A 30 g free-flight toy aeroplane without controls needs a wing that lifts it at a gentle speed and rolls it level after a gust. The wing is pushed in from one side through a slot in a wooden stick, 0.95 mm high, 6.4 mm through and 89 mm long at its shorter face; it must hold there by friction alone, yet slide 30 mm fore and aft, with a push of about 10 N in mid-slot. It has to fit a 500 mm carton and stand rough landings and repeated assembly, at 50,000 a year.

The slot settles the root: 89 mm less 30 mm of travel leaves a 59 mm chord, and 1 mm sheet is 0.05 mm tight. Cedar stands the rubbing better than balsa. The blank is laser-cut with the grain along the span, the direction in which the wing bends, then formed damp and hot.

Span is 450 mm, inside the carton, and the area is about 232 cm². That gives a glide of about 6 m/s at a lift coefficient of 0.6.

Raised tips level the aeroplane. A folded or glued centre joint would jam in the slot, so the middle is bent to a 250 mm radius, which rises only 0.02 mm from the centre to the stick's flank. Outside the bend the panels are straight at 10 degrees, and the tips end 36 mm up. The thickness is the same throughout, so either half passes through the slot.

CAD program (FreeCAD, mm):

```python
"""Wing."""

import math

import FreeCAD as App
import Part
from FreeCAD import Vector

SHEET = 1  # wing and tail, sanded to within 0.04; in cedar this is as strong as 1/16 inch balsa
SPAN, CHORD = 450, 59
DIHEDRAL, WING_BEND_R = 10, 250
WING_EDGE = [(CHORD / 2, 0), (28.3, 100), (26.2, 150), (21.7, 190), (13.6, 215), (0, SPAN / 2)]  # half chord, station


def wing_outline():
    curve = Part.BSplineCurve()
    curve.interpolate(
        Points=[Vector(x, y, 0) for x, y in WING_EDGE],
        InitialTangent=Vector(0, 1, 0),
        FinalTangent=Vector(-1, 0, 0),
    )
    edge = curve.toShape()
    half = [edge, edge.mirror(Vector(0, 0, 0), Vector(1, 0, 0))]
    edges = half + [e.mirror(Vector(0, 0, 0), Vector(0, 1, 0)) for e in reversed(half)]
    return Part.Face(Part.Wire(edges))


angle = math.radians(DIHEDRAL)
bend_y, bend_z = WING_BEND_R * math.sin(angle), WING_BEND_R * (1 - math.cos(angle))
tip_y, tip_z = bend_y + SPAN / 2 * math.cos(angle), bend_z + SPAN / 2 * math.sin(angle)


def sheet_side(height):
    """Edges of one side of the sheet from left to right, and its left and right ends."""
    dy, dz = -height * math.sin(angle), height * math.cos(angle)
    left_tip = Vector(-CHORD, -tip_y - dy, tip_z + dz)
    left_bend = Vector(-CHORD, -bend_y - dy, bend_z + dz)
    right_bend = Vector(-CHORD, bend_y + dy, bend_z + dz)
    right_tip = Vector(-CHORD, tip_y + dy, tip_z + dz)
    edges = [
        Part.LineSegment(left_tip, left_bend).toShape(),
        Part.Arc(left_bend, Vector(-CHORD, 0, height), right_bend).toShape(),
        Part.LineSegment(right_bend, right_tip).toShape(),
    ]
    return edges, left_tip, right_tip


top, top_left, top_right = sheet_side(SHEET / 2)
bottom, bottom_left, bottom_right = sheet_side(-SHEET / 2)
right_end = Part.LineSegment(top_right, bottom_right).toShape()
left_end = Part.LineSegment(bottom_left, top_left).toShape()
section = Part.Face(Part.Wire(top + [right_end] + bottom[::-1] + [left_end]))
wing = section.extrude(Vector(2 * CHORD, 0, 0))

outline = wing_outline()
upper = outline.extrude(Vector(0, 0, SPAN / 4))
lower = outline.extrude(Vector(0, 0, -SPAN / 4))
wing = wing.common(lower.fuse(upper))

result = wing
Part.show(result)
```
